This part carries the heating wire up the middle of a stack of getter discs and keeps it off them. A 0.6 mm tantalum wire passes through it six times, in loops at both ends, and runs at up to 1,400 °C; the part itself reaches about 1,000 °C. Discs and spacers with 6.2 mm bores slide over it. It stands in a 6.3 mm socket with a 4.8 mm hole in its floor, and a steel cap with a 5.3 mm hole lies 43.5 mm above that floor. It must never be squeezed between the two, even when it is hot and the steel round it is still cold. Ultra-high vacuum; 1,200 pieces a year.

At 1,000 °C in vacuum, next to live wire, I choose alumina. The section is the same all along, so the tube is extruded with its bores and fired.

The outside is 6 mm, which leaves 0.1 mm all round inside the discs. Six 0.8 mm bores lie on a 3 mm circle. They give the 0.6 mm wire room to be threaded, and leave 0.7 mm of ceramic between passes and 1.1 mm to the outside. The whole bore circle, 3.8 mm over its outer edges, stays inside both the 4.8 and the 5.3 mm holes, so the loops are free.

Length is the critical size. Heated by 980 K, 43 mm of alumina grows about 0.34 mm. I make the tube 43.1 mm, which leaves 0.4 mm of play. Growth takes all but 0.06 mm of that, and firing scatter of 1% would be 0.43 mm, so both ends are ground to length, 43.1 mm +0/−0.1: the tube may come out short, but never long.

The part in OpenSCAD (millimetres):

```openscad
// Heater tube.

$fn = 96;

BORES = 6;
BORE_R = 1.5;
TUBE_D = 6;
TUBE_L = 43.1;
TUBE_BORE = 0.8;
eps = 0.01;

difference() {
    cylinder(d = TUBE_D, h = TUBE_L);
    for (k = [0 : BORES - 1])
        rotate([0, 0, 180 / BORES + 360 / BORES * k])
            translate([BORE_R, 0, -eps])
                cylinder(d = TUBE_BORE, h = TUBE_L + 2 * eps);
}
```
